- Drives a robot's lift belt from a servo motor at up to 4,950 rpm; 1.9 N m at the peak, in both directions.
- Datum: the motor's mounting face.
- Shaft: Ø14, ending 30 mm from the face, with an M5 thread 12 mm deep in its end. Its key is 5 mm wide and 10 mm long, centred at 23.5 mm, with its top 9 mm from the axis.
- Belt: 3GT, 9 mm wide, lying 10 to 19 mm from the face. The driven wheel has 48 teeth and must turn at two thirds of the motor's speed.
- A 1.5 mm flange ring with a Ø26.2 hole has to be fixed for good at the belt's far side.
- From 22.5 mm on, another belt passes 16 mm to each side of the axis.
- Make 400 a year.

The speed ratio asks for 32 teeth. I turn the pulley from bought 3GT bar in 6061, which comes with its grooves, and hard anodise it against belt wear.

The toothed part is 10 mm long, 1 mm more than the belt. Beyond it the bar is turned down to Ø26, below the grooves' roots. That makes the seat for the flange ring and clears the other belt by 3 mm. A groove behind the ring lets a 0.5 mm bead be rolled up to lock it.

The bore stops at a 3 mm web with a 5.5 mm hole. A screw into the shaft draws the web against the shaft's end, which sets the belt's height without measuring. Torque goes through the key. A 2 mm wide relief at the bore's floor gives the keyway cutter its run-out.

The part in build123d (millimetres):

```python
"""J3 pulley."""

import math
from collections import namedtuple
from build123d import *

Turned = namedtuple("Turned", "outside inside")  # rows of (diameter, from, to) along z
Motor = namedtuple("Motor", "size pilot circle screw flange shaft reach stack brake encoder key end_thread")
Pulley = namedtuple("Pulley", "teeth start face play")  # play: of its grooves round the belt's tooth
Guide = namedtuple("Guide", "d seat at way")  # a pulley's flange lies on the teeth's end at that level, round a seat that points that way
Key = namedtuple("Key", "w length at sunk to")  # to: the keyway's floor, from the axis
PITCH = {3: 0.5, 4: 0.7, 5: 0.8, 6: 1.0, 8: 1.25}
CLEAR = {3: 3.4, 4: 4.5, 5: 5.5, 8: 9.0}
LEAD_IN = 0.5
LARGE_KEY = Key(5, 10, 23.5, 3, 9.3)
J1_MOTOR = Motor(60, 50, 70, 5, 7, 14, 30, 78, 0, 26, LARGE_KEY, (5, 12))  # 400 W
J2_MOTOR = J1_MOTOR._replace(stack=56)  # 200 W
J3_MOTOR = J2_MOTOR._replace(brake=32)  # 200 W with a 24 V brake
SINK_D = 6.8
FRAME_TOP = 66
BELT_PITCH = 3
PITCH_LINE = 0.38
FLANK_R, FLANK_OFFSET, CREST_R = 1.52, 0.61, 0.85  # the 3GT tooth, 1.14 high
FACE_W = 10
TIP_R = 0.3
GUIDE_T = 1.5
GUIDE_RISE = 2.3
BEAD_H, BEAD_W = 0.5, 0.6  # the bead that is rolled up behind the flange ring, out of a groove of that size
HIGH_BELT_Z = 51.5
PLATE_T = 5
PLATE_TOP = FRAME_TOP + PLATE_T
MOTOR_TEETH_AT = PLATE_TOP - HIGH_BELT_Z - FACE_W
LIFT_DRIVER = Pulley(32, MOTOR_TEETH_AT, FACE_W, 0.06)


def tip_d(pulley):
    return pulley.teeth * BELT_PITCH / math.pi - 2 * PITCH_LINE


def toothed(pulley):
    """The row of a pulley's outside that has the teeth."""
    return tip_d(pulley), pulley.start, pulley.start + pulley.face


def guide_on(pulley, seat, way=1):
    """The seat stays under the grooves' roots."""
    return Guide(round(tip_d(pulley) + 2 * GUIDE_RISE), seat, pulley.start + pulley.face * (way > 0), way)


def capped(pulley, guide, motor, web):
    """A motor's pulley: its bore ends in a web, which a screw draws against the shaft's end."""
    return Turned([toothed(pulley), (guide.seat, guide.at, motor.reach + web)], [(motor.shaft, pulley.start, motor.reach)])


def key_relief(motor):
    """The groove at the bore's floor in which the keyway runs out."""
    return round(2 * motor.key.to + 0.8, 1), motor.reach - 2, motor.reach


J3_WEB = 3
J3_GUIDE = guide_on(LIFT_DRIVER, 26)
J3_PULLEY = capped(LIFT_DRIVER, J3_GUIDE, J3_MOTOR, J3_WEB)
ON_FLOOR = (Align.CENTER, Align.CENTER, Align.MIN)


def stepped(rows, inside=False, lead_in=LEAD_IN):
    """(radius, z) along turned steps, with a lead-in on every corner that stands out."""
    way, points = -1 if inside else 1, []
    for k, (d, low, high) in enumerate(rows):
        ends = []
        for near in (k - 1, k + 1):
            step = way * (d - rows[near][0]) / 2 if 0 <= near < len(rows) else 99
            ends.append(max(0, min(lead_in, step / 2, (high - low) / 4)))
        r = d / 2
        points += [(r - way * ends[0], low), (r, low + ends[0])] if ends[0] else [(r, low)]
        points += [(r, high - ends[1]), (r - way * ends[1], high)] if ends[1] else [(r, high)]
    return points


def half_section(points):
    with BuildSketch(Plane.XZ) as section:
        with BuildLine():
            Polyline(*points, close=True)
        make_face()
    return section.sketch


def lathe_section(turned, lead_in=LEAD_IN):
    inside = stepped(turned.inside, True, lead_in) or [(0, turned.outside[0][1]), (0, turned.outside[-1][2])]
    return half_section(stepped(turned.outside, False, lead_in) + inside[::-1])


def disc(d, low, high, spots=((0, 0),), mode=Mode.ADD):
    with Locations(*[(x, y, low) for x, y in spots]):
        Cylinder(d / 2, high - low, align=ON_FLOOR, mode=mode)


def bore(d, low, high, spots=((0, 0),)):
    disc(d, low, high, spots, Mode.SUBTRACT)


def lead_in(d, z, way, spots=((0, 0),)):
    """The chamfer at the mouth of a bore; way is 1 where the bore opens upward."""
    radii = (d / 2, d / 2 + LEAD_IN)[::way]
    with Locations(*[(x, y, z - way * LEAD_IN / 2) for x, y in spots]):
        Cone(*radii, LEAD_IN, mode=Mode.SUBTRACT)


def drill(*groups):
    for holes in groups:
        with Locations(*[Plane(spot, z_dir=holes.way) for spot in holes.at]):
            Cylinder(holes.d / 2, holes.depth, align=ON_FLOOR, mode=Mode.SUBTRACT)
            if holes.kind == "tap":
                Cylinder((holes.d - PITCH[holes.d]) / 2, holes.depth + 3 * PITCH[holes.d], align=ON_FLOOR, mode=Mode.SUBTRACT)
            if holes.kind == "sink":
                Cone(SINK_D / 2, holes.d / 2, (SINK_D - holes.d) / 2, align=ON_FLOOR, mode=Mode.SUBTRACT)


def tooth_sketch(play=0):
    """The 3GT tooth along x, and its mirror image about the belt's land."""
    with BuildSketch() as tooth:
        for side, mode in ((1, Mode.ADD), (-1, Mode.INTERSECT)):
            with Locations(Location((0, side * FLANK_OFFSET), side * 90)):
                Circle(FLANK_R + play, mode=mode)
        fillet(tooth.vertices(), CREST_R + play)
    return tooth.sketch


def teeth_sketch(pulley):
    """The section of the toothed bar that a pulley is turned from."""
    groove = tooth_sketch(pulley.play)
    with BuildSketch() as teeth:
        Circle(tip_d(pulley) / 2)
        with PolarLocations(tip_d(pulley) / 2, pulley.teeth):
            add(groove, mode=Mode.SUBTRACT)
        fillet(teeth.vertices().filter_by(lambda corner: math.hypot(corner.X, corner.Y) > tip_d(pulley) / 2 - 0.01), TIP_R)
    return teeth.sketch


def groove_sketch(pulley):
    """What lies outside the teeth."""
    teeth = teeth_sketch(pulley)
    with BuildSketch(Plane.XY.offset(pulley.start)) as grooves:
        Circle(tip_d(pulley) / 2 + 1)
        add(teeth, mode=Mode.SUBTRACT)
    return grooves.sketch


def keyway(key, low, high):
    with Locations((0, 0, low)):
        Box(key.to, key.w, high - low, align=(Align.MIN, Align.CENTER, Align.MIN), mode=Mode.SUBTRACT)


def pulley_blank(turned, pulley, holes=(), key=None):
    """A pulley without a flange."""
    with BuildPart() as blank:
        revolve(lathe_section(turned), Axis.Z)
        extrude(groove_sketch(pulley), pulley.face, mode=Mode.SUBTRACT)
        drill(*holes)
        if key:
            keyway(key, *turned.inside[0][1:])
    return blank.part


def capped_blank(turned, pulley, motor):
    solid = pulley_blank(turned._replace(inside=[]), pulley)
    with BuildPart() as blank:
        add(solid)
        bore(*turned.inside[0])
        lead_in(motor.shaft, pulley.start, -1)
        bore(*key_relief(motor))
        keyway(motor.key, *turned.inside[0][1:])
        bore(CLEAR[motor.end_thread[0]], *turned.outside[-1][1:])
    return blank.part


def j3_blank():
    return capped_blank(J3_PULLEY, LIFT_DRIVER, J3_MOTOR)


blank = j3_blank()
guide = J3_GUIDE

bead, groove = (sorted(guide.at + guide.way * (GUIDE_T + BEAD_W * step) for step in (k, k + 1)) for k in (0, 1))
with BuildPart() as pulley:
    add(blank)
    revolve(lathe_section(Turned([(guide.seat + 2 * BEAD_H, *bead)], [(guide.seat - BEAD_H, *bead)]), 0), Axis.Z)
    revolve(lathe_section(Turned([(guide.seat + BEAD_H, *groove)], [(guide.seat - 2 * BEAD_H, *groove)]), 0), Axis.Z, mode=Mode.SUBTRACT)

result = pulley.part
```
